This fixed handle is the frame of a toggle clamp. Positions are (x, z) in mm from the jaw pivot, a 6.05 mm cross pin; x runs rearwards, z up.

- Rail, 18 x 10, upright on the pivot, foot at z = -17, fixed for good.
- Pivot jaw: straddles the handle, 15.6 inside. Its 3 mm cross pin must stop at (15, -20) when open and at (10.5, -22.7) at the far end of its swing.
- Sliding jaw: comes back to x = 16.2, down to z = 12.
- Spring hook, 0.8 wire, 21 N, at (90.5, 24.7).
- Toggle link, 5 thick: its round foot, radius 5.9 at (127.5, 20.5), pushes up with 1.35 kN. It enters from below. A peg 2.5 high on its side must then keep it in.
- Screw bush: 11.9 spigot and 17 flange, at x = 143, z = 20.5.

The palm closes on it, in damp shops. 20,000 a year.

A channel open at the bottom suits all of these neighbours, so I press it from 2.5 mm 16MnCr5 sheet. It is case hardened and nickel plated after the rail is welded in.

The cheeks hold the 10 mm rail and measure 15 mm outside, which leaves the jaw 0.3 mm a side. Two steps in their lower edge stop the jaw's pin. The roof starts behind the sliding jaw's path.

Towards the tail the channel widens to 17 mm, 12 mm inside, for the bush. Its lips roll in to a 5.6 mm slot. Link and peg together are 7.5 mm, so the foot goes in further forward, where the channel is open, and slides back. Above the foot the roof is flat inside over 5 mm, so the link bears with its whole width.

Two slots in the roof leave a strap 2.5 mm wide, pressed down to take the spring's hook.

The model, in CadQuery:

```python
"""Handle. Closed, its lips are rolled in to trap the link's foot, and the spring's strap is pressed down."""

from math import radians, sin, tan
import cadquery as cq

A = (0, 0)
E = (127.5, 20.5)  # the centre of the link's round foot
SIDE_PLAY = 0.3
HOLE_D = 6.2
RAIL_W = 18
RAIL_T, RAIL_FOOT = 10, -17
HANDLE_TOP, HANDLE_END = 29, 143
HANDLE_T = 2.5
HANDLE_W, HOLD_W = RAIL_T + 2 * HANDLE_T, 17
LINK_T = 5  # the toggle link's thickness
HANDLE_ROWS = [(-10, HANDLE_W, -34, 1), (60, HANDLE_W, -34, 1), (95, HOLD_W, -3, 1), (108, HOLD_W, 8, LINK_T), (138, HOLD_W, 10, LINK_T), (HANDLE_END, HOLD_W, 11.5, 1)]
PIN_AT = (15, -20)
PIN_D = 3
OPEN_STOP = PIN_AT[1] + PIN_D / 2
JAW_STOPS = [(17.5, -12.3, 3), (17.5, OPEN_STOP, 1.5), (10.4, OPEN_STOP, 1.5), (8.4, -24, 1.2)]  # a step in each cheek stops that pin: open, and 12 degrees shut
HANDLE_OUTLINE = [(108, 8), (57, 2.5, 20), *JAW_STOPS, (-RAIL_W / 2, RAIL_FOOT, 2), (-RAIL_W / 2, 7.5, 2), (16.3, 9, 1.5), (19.5, 30), (HANDLE_END, 30), (HANDLE_END, 10.4)]
DIP_L, DIP_W = 10, 8  # two slots in the roof leave a strap, which is pressed down for the spring's hook
STRAP_AT, STRAP_W, STRAP_T = (90.5, 24.7), 2.5, 2.3
STRAP_PATH = [(-5, 1.3), (-3.7, 0), (3.7, 0), (5, 1.3)]
STRAP_R = 1.5
THROUGH = 40  # long enough to cut through any piece


def outline(plane, corners):
    """The wire through the corners, each rounded by its radius."""
    points, ends = [cq.Vector(*c[:2]) for c in corners], []
    for k, (at, corner) in enumerate(zip(points, corners)):
        back, on = (points[k - 1] - at).normalized(), (points[(k + 1) % len(points)] - at).normalized()
        reach = sum(corner[2:]) / tan(back.getAngle(on) / 2)
        ends.append((at + back * reach, at + on * reach))
    wire = plane.moveTo(ends[-1][1].x, ends[-1][1].y)
    for corner, (start, end) in zip(corners, ends):
        wire = wire.lineTo(start.x, start.y)
        if corner[2:]:
            wire = wire.tangentArcPoint((end.x, end.y), relative=False)
    return wire.close()


def mirrored(side):
    """The corners of one side, and those of the other."""
    return side + [(-y, *rest) for y, *rest in side[::-1] if y]


def handle_form(inset):
    """The handle's outside, or with an inset its inside."""
    sections = []
    for x, width, bottom, flat in HANDLE_ROWS:
        half = width / 2 - inset
        corners = mirrored([(half, bottom + inset, half - 0.5), (half, HANDLE_TOP - inset, half - flat / 2)])
        sections.append(outline(cq.Workplane("YZ", origin=(x, 0, 0)), corners).val())
    return cq.Workplane(obj=cq.Solid.makeLoft(sections, True))


# the bent strap, seen along the handle
half_t = STRAP_T / 2
miter, slant = half_t * tan(radians(22.5)), half_t * sin(radians(45))
(bend_y, bend_z), (end_y, end_z) = STRAP_PATH[2:]
strap_corners = mirrored([
    (bend_y + miter, bend_z - half_t, STRAP_R + half_t),
    (end_y + slant, end_z - slant),
    (end_y - slant, end_z + slant),
    (bend_y - miter, bend_z + half_t, STRAP_R - half_t),
])
strap = outline(cq.Workplane("YZ", origin=(STRAP_AT[0], 0, STRAP_AT[1])), strap_corners).extrude(STRAP_W / 2, both=True)

side = outline(cq.Workplane("XZ"), HANDLE_OUTLINE).extrude(THROUGH / 2, both=True)
link_room = cq.Workplane("XY").box(2 * HANDLE_END, LINK_T + 2 * SIDE_PLAY, E[1], centered=(True, True, False))
dip = (
    cq.Workplane("XY", origin=(STRAP_AT[0], 0, E[1]))
    .rect(DIP_L, DIP_W)
    .extrude(THROUGH)
    .edges("|Z")
    .fillet(1)
)
cross_hole = cq.Workplane("XZ").center(*A).circle(HOLE_D / 2).extrude(THROUGH / 2, both=True)

result = (
    handle_form(0)
    .cut(handle_form(HANDLE_T))
    .intersect(side)
    .cut(link_room)
    .cut(dip)
    .union(strap)
    .cut(cross_hole)
)
```
